A conveyor scale stands on a ring of 102 mm high channel, and in each inner corner of the ring a leg carries it down to a levelling foot. Measured up from the leg's lower end, two channel webs at right angles touch the leg from 182 to 284 mm and a cross tie rests on its top at 377.65 mm, while a tapped plate below it holds an M16 foot whose axis lies 25.4 mm from both webs and whose stem needs room to rise 135 mm along the leg's axis. When a person steps on the belt's corner, one leg takes about 60 kg of conveyor and 223 kg of step, or 2.8 kN, in a dry hall with the odd splash; 800 legs are needed a year.

The foot's stem has to rise inside the leg, so the leg is a tube. A square one lies flat against both webs, and with the axis 25.4 mm from each, its side is 50.8 mm.

The wall is 4.8 mm. That leaves a bore of 41.2 mm, or 12.6 mm of air round the M16 stem. The section is about 845 mm², so 2,800 / 845 gives only 3.3 MPa. Strength does not decide the wall; it has to take fillet welds to the channel without burning through.

Mild steel S235 is sawn to 377.65 mm with both ends square, because the tie sits on one and the foot's plate closes the other. The leg needs no holes: webs, tie and plate are all welded to it. It is then coated together with the base, which also covers the welds.

The model, in OpenSCAD:

```openscad
// Leg.

$fn = 96;

CHANNEL_H = 102;
BASE_Z = 290;
BASE_TOP = BASE_Z + CHANNEL_H;
UPRIGHT_H = 100;
SEAT_Z = BASE_TOP + UPRIGHT_H;
ANGLE_T = 6.35;
LEG = 50.8;
LEG_T = 4.8;  // wall
LEG_R = 7;
PLUG_Z = 92;
PLUG_T = 16;
LEG_L = SEAT_Z - ANGLE_T - PLUG_Z - PLUG_T;

module rounded_rectangle(wide, high, radius) {
    offset(r = radius)
        square([wide - 2 * radius, high - 2 * radius], center = true);
}

module tube(wide, high, t, radius, length) {
    linear_extrude(height = length)
        difference() {
            rounded_rectangle(wide, high, radius);
            rounded_rectangle(wide - 2 * t, high - 2 * t, radius - t);
        }
}

tube(LEG, LEG, LEG_T, LEG_R, LEG_L);
```
